In a drone's outrunner motor, this part joins the spinning magnet ring, the shaft and the propeller. Heights are in mm above the motor's foot.

- Shaft: 5.025 in diameter from 26.5 to 31, above a 6.8 collar that ends at 26.5.
- Steel ring: bore 34, outside 37, top face at 25.
- Fourteen magnets line the ring, each 21 degrees wide and 1.2 thick, with tops at 23. They must be evenly spaced.
- The stator is 31 across. Its coils reach 25.5, within a radius of 14.2.
- The propeller's hub, 15 across, sits at 31. A nut on the shaft presses it down with about 1,500 N.
- It turns at 14,000 rpm with 0.6 N m and 38 N of thrust.
- The coils need cooling air. Dry weather only.

High speed and a hard clamp call for a light, strong, true part: 7075-T6, turned so that bore and spigot share one axis, then milled and anodised.

The 5 mm bore is a press fit on the shaft. A 33.96 mm spigot is bonded into the ring. Its lower 3 mm is cut into fourteen teeth, which space the magnets during bonding, so no separate jig is needed.

Fourteen spokes, 1.6 mm wide, leave vents that run out over the rim and open above the coils. The ceiling at 26.5 clears the coils by 1 mm. The web thickens from 2.2 mm at its outer end to 4.5 mm at the hub, where the clamp load is.

The seat bears between 9 and 15 mm in diameter, which keeps the grip well out from the axis. Its 28 vee grooves bite into the propeller, so the torque passes straight from cap to propeller.

The model, in build123d:

```python
"""Bell cap."""

import math
from build123d import *

LEAD_IN = 0.3
BEARING_BORE = 5
STATOR_D = 31
STATOR_H = 15
STATOR_Z = 8
BOND = 0.04  # play for retaining compound, on the diameter
BELL_D = 37
RING_BORE = 34
RING_TOP = 25
POLES = 14
MAGNET_ARC = 21
SPIGOT_D, MAGNET_TOP, CAP_BORE, CAP_CEILING = RING_BORE - BOND, STATOR_Z + STATOR_H, 31.8, 26.5
SPIGOT_Z, NOTCH_ARC = MAGNET_TOP - 3, MAGNET_ARC + 0.4  # the spigot runs on between the magnets, as teeth that space them
RIM_Z, SEAT_D, SEAT_Z = 28, 15, 31
SERRATIONS, SERRATION_DEPTH, SEAT_BORE, SEAT_RELIEF = 28, 0.4, 9, 0.5  # the seat bites into the propeller's hub
SPOKES, SPOKE_W, VENT_R, VENT_FLOOR = 14, 1.6, 1.6, 26
DOWN = (Align.CENTER, Align.CENTER, Align.MAX)


def rounded_outline(corners):
    """A face through corners (x, y, radius)."""
    with BuildSketch(mode=Mode.PRIVATE) as outline:
        with BuildLine():
            Polyline(*[corner[:2] for corner in corners], close=True)
        make_face()
        for x, y, radius in corners:
            if radius:
                fillet(outline.vertices().sort_by_distance((x, y, 0))[0], radius)
    return outline.sketch


def turned(points):
    """The half section of a round piece, through points (radius, height)."""
    with BuildSketch(Plane.XZ, mode=Mode.PRIVATE) as section:
        with BuildLine():
            Polyline(*points, close=True)
        make_face()
    return section.sketch


def vent_outline():
    """The gap between two spokes; it runs out over the rim."""
    half, far = math.pi / SPOKES, BELL_D / 2 + 4
    apex = SPOKE_W / 2 / math.sin(half)
    return rounded_outline([(apex, 0, VENT_R), (far, -(far - apex) * math.tan(half), 0), (far, (far - apex) * math.tan(half), 0)])


r, bore, c = BELL_D / 2, BEARING_BORE / 2, LEAD_IN
with BuildPart() as cap:
    revolve(turned([(bore, CAP_CEILING + c), (bore + c, CAP_CEILING), (CAP_BORE / 2, CAP_CEILING), (CAP_BORE / 2, SPIGOT_Z), (SPIGOT_D / 2 - c, SPIGOT_Z), (SPIGOT_D / 2, SPIGOT_Z + c),
                    (SPIGOT_D / 2, RING_TOP), (r, RING_TOP), (r, RIM_Z), (SEAT_D / 2, SEAT_Z), (bore, SEAT_Z)]), Axis.Z)
    vent = extrude(Pos(0, 0, VENT_FLOOR) * vent_outline(), SEAT_Z - VENT_FLOOR, dir=(0, 0, 1), mode=Mode.PRIVATE)
    with PolarLocations(0, SPOKES):
        add(vent, mode=Mode.SUBTRACT)
    notch = revolve(turned([(STATOR_D / 2, SPIGOT_Z), (r, SPIGOT_Z), (r, MAGNET_TOP), (STATOR_D / 2, MAGNET_TOP)]), Axis.Z, NOTCH_ARC, mode=Mode.PRIVATE)
    with PolarLocations(0, POLES, -NOTCH_ARC / 2):
        add(notch, mode=Mode.SUBTRACT)
    with Locations((0, 0, SEAT_Z)):
        Cylinder(SEAT_BORE / 2, SEAT_RELIEF, align=DOWN, mode=Mode.SUBTRACT)
    with BuildSketch(Plane.YZ.offset(SEAT_BORE / 2 - c), mode=Mode.PRIVATE) as vee:
        with Locations((0, SEAT_Z)):
            RegularPolygon(SERRATION_DEPTH, 4)
    groove = extrude(vee.sketch, SEAT_D / 2, mode=Mode.PRIVATE)
    with PolarLocations(0, SERRATIONS):
        add(groove, mode=Mode.SUBTRACT)

result = cap.part
```
